Design the body of the shafts that drive and return a wide plastic mat on a bottle table. Each table has two, so 60 a year.

Nine plastic sprockets slide on from one end and sit 164 mm apart, the middle one at the shaft's middle. Their bores are 40.5 mm square, to slide on a 40 mm shaft, and they transmit torque by that shape alone.

The shaft turns in bearings about 1,700 mm apart. Separate turned journals go into its ends and are welded there. The spigot of each is 33.95 mm in diameter and 80 mm long, followed by a 38 mm collar. The collars' inner faces are 1,600 mm apart. Both journals must run true to each other before welding.

A limiter in the drive slips at 160 N m. On the sprockets' pitch radius of 89 mm this is a mat pull of 1.8 kN, spread along the shaft. The table is washed daily.

The sprockets ask for a 40 mm square. A solid bar would be about three times as heavy and would need deep boring for the journals. I take square tube of stainless 304, 40 x 40 x 4 mm, sawn to 1,600 mm so that the collars seat on its ends.

The tube's inside is 32 mm across and only as true as it was rolled, so it cannot align the journals. A core drill in a guide bush cuts a round seat of 34 mm into each end. The spigots enter with 0.05 mm of play and stand in line for welding. The seat is 85 mm deep, so the 80 mm spigot never touches bottom.

The collars alone don't close the tube. Its inner corners lie 21 mm from the axis and a collar's edge only 19 mm, so they would leave four gaps of up to 2 mm at each end, and wash water would collect inside. A collar that covers the corners would be over 42 mm and not pass the sprockets' bores. So the weld runs all round each collar and fills these gaps. The last gap is closed once the shaft has cooled, as there is no vent for hot air. The welds are then dressed flush with the tube's sides, because the sprockets slide on over them. The model below is the drilled tube, ready for welding.

The drill leaves 3 mm of wall at the thinnest place. There 160 N m gives a shear stress of 160,000 / (2 x 36² x 3) = 21 MPa. The mat's pull bends the shaft with 1.8 kN x 1.7 m / 8 = 380 N m, about 70 MPa. It then bows by about 5 mm, which happens only when the limiter slips.

The model, in CadQuery:

```python
"""Belt shaft. Its drilled seats hold the stubs in line for welding."""

import math
import cadquery as cq

SQUARE, SQUARE_WALL, SQUARE_L = 40, 4, 1600
STUB_SEAT_D, STUB_SEAT_L = 34, 85  # drilled into the tube's ends


def box_tube(width, height, wall, length):
    """A length of EN 10219 hollow section along X; this shaft has no vent, to keep water out."""
    bore = cq.Workplane("XY").box(length, width - 2 * wall, height - 2 * wall).edges("|X").fillet(wall)
    return cq.Workplane("XY").box(length, width, height).edges("|X").fillet(2 * wall).cut(bore)


# The weld runs all round each stub's collar and fills the gaps at the tube's inner corners, to keep water out
r = STUB_SEAT_D / 2
seat = (
    cq.Workplane("XY", origin=(SQUARE_L / 2, 0, 0))
    .polyline([(0, 0), (0, r), (-STUB_SEAT_L, r), (-STUB_SEAT_L - r / math.tan(math.radians(59)), 0)])
    .close()
    .revolve(360, (0, 0, 0), (1, 0, 0))
)
shaft = box_tube(SQUARE, SQUARE, SQUARE_WALL, SQUARE_L).cut(seat).cut(seat.mirror("YZ"))

result = shaft
```
